What carries the turning handle on a grinder's crank? That's your part. It stays in the crank for good.

Datum is the outer face of the crank's eye, an iron boss 26 mm across and 17 mm thick. Its hole is 11.11 mm for the first 11 mm, then 6.7 mm right through.

The plastic grip starts at that face. It has an 11.6 mm bore, and an inner stop 79.2 mm from its crank end that must keep it from coming off; it needs about 0.8 mm of end play. Beyond the stop there's a round pocket, 19.4 mm across and over 20 mm deep, which also runs on your part.

A hand may push sideways with 200 N, 56 mm from the face. Kitchen use, often wet. 20,000 a year.

A stepped pin with a big head is natural work for cold heading, and low-carbon C10C steel also lets the tail be riveted without cracking. Zinc plating protects it.

The shank is 11.2 mm, so 200 N × 56 mm gives about 81 MPa at the eye. Its knurled end is pressed 11 mm deep with 0.09 mm of interference and takes that bending. The shoulder lands on the hole's floor, which fixes the length outside. A 6.5 mm tail passes through and is riveted to a 9.5 mm head, so the pin can't work out.

The outer head starts 80 mm from the eye, leaving the grip 0.8 mm of end play. At 19 mm across it catches the grip's stop and gives the pocket a second place to run, 0.2 mm clear all round; it is 6 mm thick.

CAD program (CadQuery, mm):

```python
"""Grip pin. Its shoulder lies on the floor of the crank's eye, and its tail is riveted over."""

import cadquery as cq

CRANK_EYE_L = 17
GRIP_PIN_D, GRIP_PIN_L, GRIP_PIN_HEAD, GRIP_PIN_HEAD_H = 11.2, 80, 19, 6
SPIGOT_L = 11
RIVET_D = 6.5
RIVET_HEAD = 9.5
RIVET_HEAD_H = 1.8

top, tail = GRIP_PIN_L + GRIP_PIN_HEAD_H, -CRANK_EYE_L

result = (
    cq.Workplane("XZ")
    .polyline([
        (0, tail - RIVET_HEAD_H),
        (RIVET_HEAD / 2, tail - RIVET_HEAD_H),
        (RIVET_HEAD / 2, tail),
        (RIVET_D / 2, tail),
        (RIVET_D / 2, -SPIGOT_L),
        (GRIP_PIN_D / 2 - 0.3, -SPIGOT_L),
        (GRIP_PIN_D / 2, 1 - SPIGOT_L),
        (GRIP_PIN_D / 2, GRIP_PIN_L),
        (GRIP_PIN_HEAD / 2, GRIP_PIN_L),
        (GRIP_PIN_HEAD / 2, top),
        (0, top),
    ])
    .close()
    .revolve(360, (0, 0, 0), (0, 1, 0))
    .faces("<Z")
    .edges()
    .fillet(1)
)
```
